A robot's front bumper hangs on two sliding pieces, each of which also works a switch. Distances run rearward from the upright axis where the bumper is held.

- The bumper turns on a 6 mm sleeve, 14 mm long, standing on that axis. It swings 1 degree each way.
- A plastic guide block with an 8 mm bore reaches from 32 to 60 mm. Its rear face must stop the outward travel.
- A spring, 9 mm inside and 10.6 outside, sits between 7 and 32 mm and presses with about 7 N.
- Travel is 6 mm; the bumper then lands elsewhere.
- An optical switch has a 5 mm slot that opens at 70.5 mm, with its beam at 74.5. The beam must break after 1.5 mm of travel.
- Wet floors, dust. 3,000 a year.

The piece is a guided shaft with a head, so I turn it from 13 mm hexagon bar. Stainless 303 cuts freely and stands mop water without a coating that would change the fit.

The hexagon stays as the head, 14 mm long. Its rear face is the spring's seat at 7 mm, and it is wide enough for the 10.6 mm coil. A 6.3 mm cross hole takes the sleeve with 0.3 mm of play, so the bumper can swing without bending the rod.

The shank is 7.9 mm, which runs freely in the 8 mm bore and inside the spring. A groove at 60 mm takes a size 6 E-clip, which stops against the block's rear face.

The shank ends at 63 mm. Pushed in by 6 mm it reaches 69, short of the switch at 70.5. Only a 3 mm tail enters the slot. Its tip rests at 73 mm, 1.5 before the beam.

CAD program (build123d, mm):

```python
"""Bumper rod. Its origin lies on the upright axis where the bumper is held; z runs rearward along the rod, and y runs down.

ROD_Y and BLOCK_Y are places along the robot, counted rearward; only their difference matters here.
"""

from functools import cache
from build123d import *

LEAD_IN = 0.5
POST_AF = 13
ROD_Y = -257
ROD_D = 7.9
ROD_HEAD = 14
ROD_TAIL = (3, 10)
BLOCK = (30, 28, 16)
BLOCK_Y = -211
ROD_GROOVE = BLOCK_Y + BLOCK[1] / 2 - ROD_Y
ROD_L, ROD_EYE, CLIP_GROOVE = ROD_GROOVE + 3, 6.3, (6, 0.75)  # the groove takes a clip DIN 6799 size 6


def across(y):
    """The plane at y, with x and z as its axes; its normal points to -y."""
    return Plane.XZ.offset(-y)


def polygon(points):
    with BuildSketch() as sketch:
        with BuildLine():
            Polyline(*points, close=True)
        make_face()
    return sketch.sketch


def holes(plane, spots, d, depth):
    """Round holes that reach depth to each side of the plane."""
    with Locations(*[plane.location * Pos(*spot) for spot in spots]):
        Cylinder(d / 2, 2 * depth, mode=Mode.SUBTRACT)


def hexagon(af):
    with BuildSketch() as sketch:
        RegularPolygon(af / 2, 6, major_radius=False)
    return sketch.sketch


@cache
def make_bumper_rod():
    r, tail, root, flank = ROD_D / 2, ROD_TAIL[0] / 2, CLIP_GROOVE[0] / 2, ROD_GROOVE + CLIP_GROOVE[1]
    with BuildPart() as rod:
        extrude(hexagon(POST_AF), ROD_HEAD / 2, both=True)
        revolve(Plane.XZ * polygon([(0, 0), (r, 0), (r, ROD_GROOVE), (root, ROD_GROOVE), (root, flank), (r, flank), (r, ROD_L - LEAD_IN), (r - LEAD_IN, ROD_L),
                                    (tail, ROD_L), (tail, ROD_L + ROD_TAIL[1]), (0, ROD_L + ROD_TAIL[1])]), Axis.Z)
        holes(across(0), [(0, 0)], ROD_EYE, POST_AF)
    return rod.part


result = make_bumper_rod()
```
